A folding arm turns on a 4 mm shoulder pin, and a spring under the pin's head clamps the joint to give it friction. This part guides the pin in the upper hinge jaw and passes the spring's force on to a plastic liner below.

- Bore in the aluminium jaw: 10.5 mm. Pin: 3.97 mm.
- From the liner to the deck above there are 4.7 mm at the tightest point over the pin's head. The fitted disc spring takes 0.7 mm of that and the pin's head 1.5 mm.
- Force: 450 N along the pin. The part must move along the bore when the friction is adjusted.
- It doesn't turn as the arm folds.
- 1,200 a year, used outdoors.

Bronze slides on both anodised aluminium and hardened steel without seizing, so the bush is turned from phosphor bronze bar. Rim and bore are cut in one chucking, which keeps them concentric.

The outside is 10.47 mm, 0.03 mm under the jaw's bore: free to slide, yet close enough to guide the pin. The bore is 4 mm, with the same 0.03 mm over the pin.

Spring and head leave 2.5 mm of height. I use 2.3 mm, for as much guiding length as fits while the head stays clear of the deck. Chamfers of 0.2 mm help it enter the jaw and keep its rim from cutting the liner. The end face that remains is 64 mm², so 450 N presses on the liner at less than 10 MPa, even where the liner's edge leaves part of that face bare.

The part in build123d (millimetres):

```python
"""Pivot bush. The pin's seat in the upper jaw; it slides there, and passes the spring's force on."""

from build123d import *

PIN_D = 4
PIN_PLAY = 0.03
BUSH_SEAT_D, BUSH_L, BUSH_CHAMFER = 10.5, 2.3, 0.2
UP = (Align.CENTER, Align.CENTER, Align.MIN)

with BuildPart() as bush:
    Cylinder((BUSH_SEAT_D - PIN_PLAY) / 2, BUSH_L, align=UP)
    Hole(PIN_D / 2)
    chamfer(bush.edges().filter_by(GeomType.CIRCLE), BUSH_CHAMFER)

result = bush.part
```
